This cross wall closes the front of a camera dolly's chassis and takes the pull of its haul rope. At full acceleration that is 2.5 kN, straight forward.

Take the floor's upper face and the chassis centreline as datums. The side plates stand 238 mm apart, with 5.5 mm holes 10 and 89 mm up. The floor has 5.5 mm holes 90 mm either side of centre. The deck's underside is 111 mm up. Two M8 screws from the front axle pass through 90 mm either side of centre, 91 mm up, with their heads on the inner face.

The rope's socket has an M12 threaded rod 22 mm long, on the centreline 29 mm up. It must be lockable from inside with a thin nut 6 mm high. The dolly works outdoors, and we build 12 a year.

The rope pulls at the middle while the sides hold the wall, so I treat it as a beam 238 mm long. Its moment is 2,500 × 0.238 / 4 = 149 N m. A 12 mm plate, less the rope's hole, sees about 63 MPa. At 6 mm it would be about 250 MPa, close to yield for 6061-T6, with no room for M5 threads in the edges.

So it is a flat 12 mm plate, 238 × 111 mm, laser-cut, then drilled and tapped in a jig and anodised. M5 threads in the side and bottom edges take the neighbours' screws directly, without brackets. Two more M5 threads lie in the top edge.

The axle screws pass through 9 mm holes. The rope's M12 thread goes right through, which leaves 10 mm of the rod inside for the 6 mm lock nut.

The part in FreeCAD (millimetres):

```python
"""Front bulkhead. Its z is the height above the ground: the chassis floor's upper face lies at z = 131. The rope pulls toward -x."""

import FreeCAD as App
import Part
from FreeCAD import Vector

SHAFT_Z = 222
TIE_Y = 90
CHASSIS_W, CHASSIS_LOW, CHASSIS_TOP, SIDE_T, FLOOR_T = 250, 128, 242, 6, 3
BULKHEAD_T = 12
SIDE_SCREW_ZS = (141, 220)
DECK_SCREW_Y = 100
INNER_Y = CHASSIS_W / 2 - SIDE_T
ANCHOR_ZS = (160, 147)
WEDGE_M = 12
THREADS = {3: (0.5, 3.4, 5.5, 5.7, 2.5), 4: (0.7, 4.5, 7, 7.6, 3), 5: (0.8, 5.5, 8.5, 9.5, 4), 6: (1, 6.6, 10, 10.5, 5), 8: (1.25, 9, 13, 14, 6), 10: (1.5, 11, 16, 17.5, 8), 12: (1.75, 13.5, 18, 21, 10)}
X, Y, Z = Vector(1, 0, 0), Vector(0, 1, 0), Vector(0, 0, 1)
SIDES = (-1, 1)


def rod(points, along, d, length):
    return [Part.makeCylinder(d / 2, length, Vector(*p), along) for p in points]


def tapped(points, along, m, depth, blind=True):
    """A thread so deep; a blind one is drilled three pitches deeper."""
    pitch = THREADS[m][0]
    tools = rod(points, along, m, depth)
    if blind:
        tools += rod(points, along, m - pitch, depth + 3 * pitch)
    return tools


def cleared(points, along, m, depth):
    return rod(points, along, THREADS[m][1], depth)


def bulkhead_blank(low, screw_zs):
    blank = Part.makeBox(BULKHEAD_T, 2 * INNER_Y, CHASSIS_TOP - low, Vector(-BULKHEAD_T / 2, -INNER_Y, low))
    tools = cleared([(BULKHEAD_T / 2, side * TIE_Y, SHAFT_Z) for side in SIDES], X * -1, 8, BULKHEAD_T)
    tools += tapped([(0, side * DECK_SCREW_Y, CHASSIS_TOP) for side in SIDES], Z * -1, 5, 14)
    for side in SIDES:
        tools += tapped([(0, side * INNER_Y, z) for z in screw_zs], Y * -side, 5, 12)
    return blank.cut(tools)


anchor_z = ANCHOR_ZS[0]

part = bulkhead_blank(CHASSIS_LOW + FLOOR_T, SIDE_SCREW_ZS)
part = part.cut(tapped([(0, side * TIE_Y, CHASSIS_LOW + FLOOR_T) for side in SIDES], Z, 5, 11))
part = part.cut(tapped([(BULKHEAD_T / 2, 0, anchor_z)], X * -1, WEDGE_M, BULKHEAD_T, blind=False))

result = part.removeSplitter()
Part.show(result)
```
